The outer tines of a log grapple are 16 mm plates, and they get bent sideways by stumps. Design a reinforcement for the outer face.

Tine outline, from its pivot, x outward and y up:
- Back: leaves a 42 mm radius about (95, 2), curves through (332, -173) and ends at (294, -385).
- Gripping edge: from (60, -46), curving through (300, -250) to (280, -379).
- A 54 mm tube, centred at (95, 2), stands 5 mm out of the face and is welded round.

Needs:
- At (300, -250), where the tine is 44 mm wide, make it at least four times as stiff sideways.
- Reinforce from the tube to the tip.
- Leave the gripping edge's profile as it is, and the tube's weld within reach.
- The face scrapes on stones.
- Both hands are needed, 400 a year in all.

Sideways stiffness grows fastest with thickness, so I lay a second plate on the face. At the given section it is about 35 mm wide. With 12 mm the pair is about 4.7 times as stiff as the tine alone; 10 mm would give 3.8, too little. It is wear plate of 450 HB, because this face meets the stones first, and it is laser cut. It is cut flat and without holes, so one cut plate serves either hand.

The outline follows the tine's, 3 mm inside the gripping edge and the tip, which keeps the edge itself untouched. On a square plate that ledge would be too narrow for the weld: 3 mm takes a fillet with a throat of only 2 mm, too little for 12 mm on 16 mm plate, and a larger bead would run over the gripping edge. A wider ledge is no way out: the tine is only 15 mm wide at the tip, where a ledge of 6 mm all round would leave little more than 3 mm of plate. So the underside is bevelled, 4 mm at 45 degrees, along both long edges and the tip, where just over 1 mm of it stays flat between the bevels. Filled flush, the bevel gives a throat of 4 mm, keeps the bead off the gripping edge and leaves the pair as stiff as above. Half of the cut plates are bevelled on one face, half on the other; the program draws the hand that lies on its tine with the lower face. Along the back the ledge widens from 3 mm at the tip to nearly 10 mm at the top.

The upper end is hollowed at 50 mm about the tube's axis. That keeps 23 mm free round the tube for its weld. The plate starts 112 mm out from the pivot, and its top corner is rounded at 3 mm.

CAD program (FreeCAD, mm):

```python
"""Doubler."""

import math
import FreeCAD as App
import Part
from FreeCAD import Vector

TUBE_AT = (95, 2)
PIVOT_Z = 385
MEDIUM = 12
ROOT_R, CROWN_R = 39, 42  # a tine round its pivot and round the tube
CROWN_END = 76  # where the back leaves the round of the tube
BACK = [(332, -173), (294, -PIVOT_Z)]  # ends of the two arcs of a tine's back
THROAT = [(60, -46), (300, -250), (280, -379)]  # the straight and the two arcs of its gripping edge
DOUBLER_LAND, DOUBLER_HOLLOW, DOUBLER_START, DOUBLER_R = 3, 50, 112, 3
DOUBLER_DROP = (-3, -6)  # its back lies this much further in
DOUBLER_BEVEL = 4  # at 45 degrees, under both long edges and the tip; filled flush by the weld


def polar(start, length, angle):
    return start[0] + length * math.cos(math.radians(angle)), start[1] + length * math.sin(math.radians(angle))


def heading(a, b):
    return math.degrees(math.atan2(b[1] - a[1], b[0] - a[0]))


def line(a, b):
    return Part.LineSegment(Vector(*a, 0), Vector(*b, 0)).toShape()


def center_arc(center, radius, start, end):
    points = [Vector(*polar(center, radius, angle), 0) for angle in (start, (start + end) / 2, end)]
    return Part.Arc(*points).toShape()


def tangent_arc(a, b, direction):
    """The arc from a to b that leaves a at the given heading, and its heading at b."""
    chord = heading(a, b)
    length = math.dist(a, b) / 2 / math.cos(math.radians((chord - direction) / 2))
    middle = polar(a, length, (chord + direction) / 2)
    arc = Part.Arc(Vector(*a, 0), Vector(*middle, 0), Vector(*b, 0)).toShape()
    return arc, 2 * chord - direction


def tine_outline():
    crown = polar(TUBE_AT, CROWN_R, CROWN_END)
    back, direction = tangent_arc(crown, BACK[0], CROWN_END - 90)
    back_end, _ = tangent_arc(BACK[0], BACK[1], direction)
    top = heading((0, 0), TUBE_AT) + math.degrees(math.acos((ROOT_R - CROWN_R) / math.hypot(*TUBE_AT)))
    under = heading((0, 0), THROAT[0]) - math.degrees(math.acos(ROOT_R / math.hypot(*THROAT[0])))
    root = polar((0, 0), ROOT_R, under)
    throat, direction = tangent_arc(THROAT[0], THROAT[1], heading(root, THROAT[0]))
    throat_end, _ = tangent_arc(THROAT[1], THROAT[2], direction)
    return Part.Face(Part.Wire([
        center_arc(TUBE_AT, CROWN_R, CROWN_END, top),
        line(polar(TUBE_AT, CROWN_R, top), polar((0, 0), ROOT_R, top)),
        center_arc((0, 0), ROOT_R, top, under + 360),
        line(root, THROAT[0]),
        throat,
        throat_end,
        line(THROAT[2], BACK[1]),
        back_end,
        back,
    ]))


def plate(face):
    return face.translated(Vector(0, 0, -MEDIUM / 2)).extrude(Vector(0, 0, MEDIUM))


outline = tine_outline()
drop = Vector(*DOUBLER_DROP, 0)

# as wide as the tine, with a slope that meets the doubler's edge at the bevel's height
bevelled = plate(outline)
bevelled = bevelled.makeChamfer(DOUBLER_LAND + DOUBLER_BEVEL, [e for e in bevelled.Edges if e.BoundBox.ZMax < 0])

# its lower face lies on the tine; the other hand is bevelled on the upper face
blank = plate(outline.makeOffset2D(-DOUBLER_LAND))
doubler = blank.common(blank.translated(drop))
hollow = Part.makeCylinder(DOUBLER_HOLLOW, 2 * MEDIUM, Vector(*TUBE_AT, -MEDIUM))
hollow.rotate(Vector(*TUBE_AT, 0), Vector(0, 0, 1), 180)  # keeps the seam out of the doubler's edge
doubler = doubler.cut(hollow)
doubler = doubler.common(Part.makeBox(400, 800, 2 * MEDIUM, Vector(DOUBLER_START, -600, -MEDIUM)))
upright = [e for e in doubler.Edges if e.BoundBox.ZLength > MEDIUM / 2]
doubler = doubler.makeFillet(DOUBLER_R, [max(upright, key=lambda e: e.CenterOfMass.y)])
doubler = doubler.common(bevelled)
doubler = doubler.common(bevelled.translated(drop))

result = doubler.removeSplitter()
Part.show(result)
```
